A pair of these rails, one design for both sides, guides and earths a 3 mm thick shelf in an oxygen-plasma chamber; the shelf carries 2 kg and draws out 230 mm, with 85 mm still held. From the rail's middle, on the line of its posts, the neighbours are ceramic beads with 14 mm spigots at ±150 mm along; the shelf's edge 9.8 mm inward; contact springs on M3 screws 6 mm inward, 103 and 117 mm rearward; an M3 stop screw 12 mm inward, 160.5 mm rearward; a stop plate on M3 screws 5 mm inward and 3 mm outward, 126 mm forward; an earthing plate 12 mm outward, on M4 screws at ±15 and ±45 mm; and a live strip 30 mm wide, 16 mm outward and 91 mm forward, which needs 12 mm of clearance. The post lines are 240 mm apart, a 200 mm wafer passes between the rails, nearby shelves reach 185 °C, and 300 rails are made a year.

The rail is a slide, an earth conductor and a heat collector in one. It is milled from 6061 and hard anodised, which resists wear and takes up radiated heat; the faces under springs and earthing plate stay bare to pass current.

The bar is 27 x 12 x 330 mm. Its inner face lies 15 mm inside the post line, so 210 mm stays open and a wafer has 5 mm each side. The groove is 6 mm deep and 3.4 mm high. Its 0.4 mm of play lets the drawn shelf's front edge drop about 0.4 x 230 / 85 = 1.1 mm. At the front the groove flares to 8.4 mm, so the shelf finds its way in.

A pocket 9 mm deep and 56 mm long faces the live strip and leaves 13 mm; without it there would be 4 mm. Everything is symmetrical about the groove's middle plane, so the same rail, turned over, serves the other side.

The part in CadQuery (millimetres):

```python
"""Shelf rail."""

import cadquery as cq

BOTH = (-1, 1)
PITCH = {3: 0.5, 4: 0.7, 5: 0.8, 6: 1, 8: 1.25}
CLEARANCE = {3: 3.4, 4: 4.5, 5: 5.5, 6: 6.6}
WALL_THREADED = 7.5
SHELF_D = 330
SHELF_R = 6
SHELF_Y = 153
SPIGOT_D = 14
POST_X = 120
POST_Y = 150
EAR_X = 132
POST_HOLE = SPIGOT_D + 0.5
RAIL_IN = 105
RAIL_H = 12
RAIL_GROOVE = 6
RAIL_SLOT = 3.4
RAIL_FLARE, RAIL_RELIEF = (2.5, 6), (9, 56)  # the groove's mouth; the pocket that faces the live strip: deep and long
STOP_X, STOP_Y = 108, 160.5
SHELF_OUT = 230
THUMB_Y = 116
OUT_STOP_W = 20
OUT_STOP_SCREW_XS = (115, 123)
OUT_STOP_Y = THUMB_Y - SHELF_OUT - (4 + OUT_STOP_W) / 2
CONTACT_Y = 110
CONTACT_SCREW_X = 114
CONTACT_PITCH = 14
POSTS = [(POST_X, j * POST_Y) for j in BOTH]
CONTACT_SCREWS = [(CONTACT_SCREW_X, y) for y in (CONTACT_Y - CONTACT_PITCH / 2, CONTACT_Y + CONTACT_PITCH / 2)]
GROUND_YS = (-45, -15, 15, 45)
FEED_Y = 62


def core_size(d):
    return round(d - PITCH[d], 1)


def tapped(d, depth):
    """Blind thread along -x from the origin, drilled three pitches deeper, ending in the drill's point."""
    core = core_size(d)
    drilled = depth + 3 * PITCH[d]
    return (
        cq.Workplane("XY")
        .polyline([
            (0, 0),
            (0, d / 2),
            (-depth, d / 2),
            (-depth, core / 2),
            (-drilled, core / 2),
            (-drilled - 0.3 * core, 0),
        ])
        .close()
        .revolve(360, (0, 0, 0), (1, 0, 0))
    )


inner, outer, front, slot = RAIL_IN - POST_X, EAR_X - POST_X, -SHELF_D / 2, RAIL_SLOT / 2
flank = [(SHELF_D / 2, slot), (front + RAIL_FLARE[1], slot), (front, slot + RAIL_FLARE[0])]

groove = (
    cq.Workplane("YZ", origin=(inner, 0, 0))
    .polyline(flank + [(y, -z) for y, z in flank[::-1]])
    .close()
    .extrude(RAIL_GROOVE)
)
relief = (
    cq.Workplane("XY")
    .box(2 * RAIL_RELIEF[0], RAIL_RELIEF[1], RAIL_H)
    .edges("|Z")
    .fillet(SHELF_R)
    .translate((outer, FEED_Y - SHELF_Y, 0))
)
rail = (
    cq.Workplane("XY")
    .box(outer - inner, SHELF_D, RAIL_H)
    .translate(((inner + outer) / 2, 0, 0))
    .cut(groove)
    .cut(relief)
)

for d, points in (
    (POST_HOLE, POSTS),
    (CLEARANCE[3], CONTACT_SCREWS),
    (3, [(STOP_X, STOP_Y), *((x, OUT_STOP_Y) for x in OUT_STOP_SCREW_XS)]),
):
    rail = (
        rail.faces(">Z")
        .workplane(origin=(0, 0, 0))
        .pushPoints([(x - POST_X, y) for x, y in points])
        .hole(d)
    )

for y in GROUND_YS:
    rail = rail.cut(tapped(4, WALL_THREADED).translate((outer, y, 0)))

result = rail
```
